- Larger bevel gear on a microscope's horizontal zoom shaft; it drives an upright cam at twice the shaft's speed.
- Mate: 14-tooth acetal bevel pinion, module 1, 20°, axes at 90°. Their crossing is the datum.
- Shaft: 5.96 mm in diameter, with a 2 mm cross pin, 12 mm long, centred 14 mm from the datum.
- Frame: the gear sits in a window from 1 to 19 mm along the shaft, 40 mm high. The frame's rear face is 15 mm from the shaft's axis.
- A spring pulls the shaft away from the datum with 50 N. The gear must pass this force to the window's far wall, of anodised aluminium, and slide on it.
- Torque for the cam: 60 N mm, over 320° of turn.
- The shop cannot cut bevel teeth. Yearly number 2,000.
- Greased, indoors, under covers.

This gear is also the shaft's thrust bearing, and that shapes its hub. The hub runs back to 19 mm from the crossing point and rests on the window's wall. Its end face, 12.6 mm across with a 6.1 mm hole, spreads the spring's force to 50 / 95 = 0.5 MPa. PA6 slides well on greased anodised aluminium at that pressure.

Twice the pinion's 14 teeth makes 28. The gear is 28.9 mm over the tips and stays inside the frame's rear face. The teeth are moulded, since the shop cannot cut them, and they draw along the axis. Behind them a thin web joins the rim to the hub.

The hub is 13 mm thick, so the 12 mm pin ends below its surface. The pin bears on about 3 mm of nylon on each side: 50 / (2 x 3 x 2) = 4 MPa. Its hole is drilled across after moulding, which saves a side core.

CAD program (FreeCAD, mm):

```python
"""Shaft gear."""

import math

import FreeCAD as App
import Part
from FreeCAD import Vector

UP = Vector(0, 0, 1)

ZOOM_D = 6
BEVEL_M = 1
CAM_TEETH = 14
SHAFT_TEETH = 28
GEAR_WINDOW = (1, 19, 40)  # from z, to z (along the shaft), high
GEAR_PIN = Vector(0, 0, 14)


def flank(m, teeth, backlash):
    """(radius, half the tooth's angle) from root to tip, 20 degrees pressure angle."""
    r = m * teeth / 2
    pressure = math.radians(20)
    base = r * math.cos(pressure)

    def involute(a):
        return math.tan(a) - a

    half = (math.pi * m - 2 * backlash) / (4 * r) + involute(pressure)
    radii = (r - 1.25 * m, r - 0.8 * m, r - 0.4 * m, r, r + m / 2, r + m)
    return [(q, half - involute(math.acos(min(1, base / q)))) for q in radii]


def bevel_gear(teeth, mate, hub_d, hub_end, hole):
    """Moulded straight bevel teeth, apex at the origin, hub toward +z; the shop cuts no bevels"""
    cone = math.atan2(teeth, mate)
    length = BEVEL_M * math.hypot(teeth, mate) / 2
    toe = 0.74
    spread = length * math.tan(cone)
    side = flank(BEVEL_M, teeth / math.cos(cone), 0.16)

    def heel(q):
        return Vector(q * math.cos(cone), 0, length / math.cos(cone) - q * math.sin(cone))

    root = heel(side[0][0])
    deep = heel(spread - 2 * BEVEL_M)

    rim = [(side[0][0] - 0.4, side[0][1])] + side
    rim = [(q, -a) for q, a in rim] + rim[::-1]
    rim = [heel(q) + Vector(0, q * a, 0) for q, a in rim]
    ends = [Part.makePolygon([p * f for p in rim + rim[:1]]) for f in (1, toe)]
    tooth = Part.makeLoft(ends, True, True)

    profile = [
        Vector(0, 0, deep.z * toe),
        Vector(deep.x * toe, 0, deep.z * toe),
        Vector(root.x * toe * 1.003, 0, root.z * toe - 0.03),
        Vector(root.x * 1.003, 0, root.z + 0.03),
        Vector(deep.x, 0, deep.z + 0.05),
        Vector(hub_d / 2, 0, deep.z + 0.05),
        Vector(hub_d / 2 - 0.2, 0, hub_end),
        Vector(0, 0, hub_end),
    ]
    body = Part.Face(Part.makePolygon(profile + profile[:1])).revolve(Vector(0, 0, 0), UP, 360)

    start = 180 / teeth if teeth < mate else 0
    ring = [tooth.rotated(Vector(0, 0, 0), UP, start + i * 360 / teeth) for i in range(teeth)]
    gear = body.multiFuse(ring).removeSplitter()
    return gear.cut(Part.makeCylinder(hole / 2, hub_end))


gear = bevel_gear(SHAFT_TEETH, CAM_TEETH, 13, GEAR_WINDOW[1], ZOOM_D + 0.1)
pin = Part.makeCylinder(2 / 2, 14, GEAR_PIN - Vector(7, 0, 0), Vector(1, 0, 0))

result = gear.cut(pin)
Part.show(result)
```
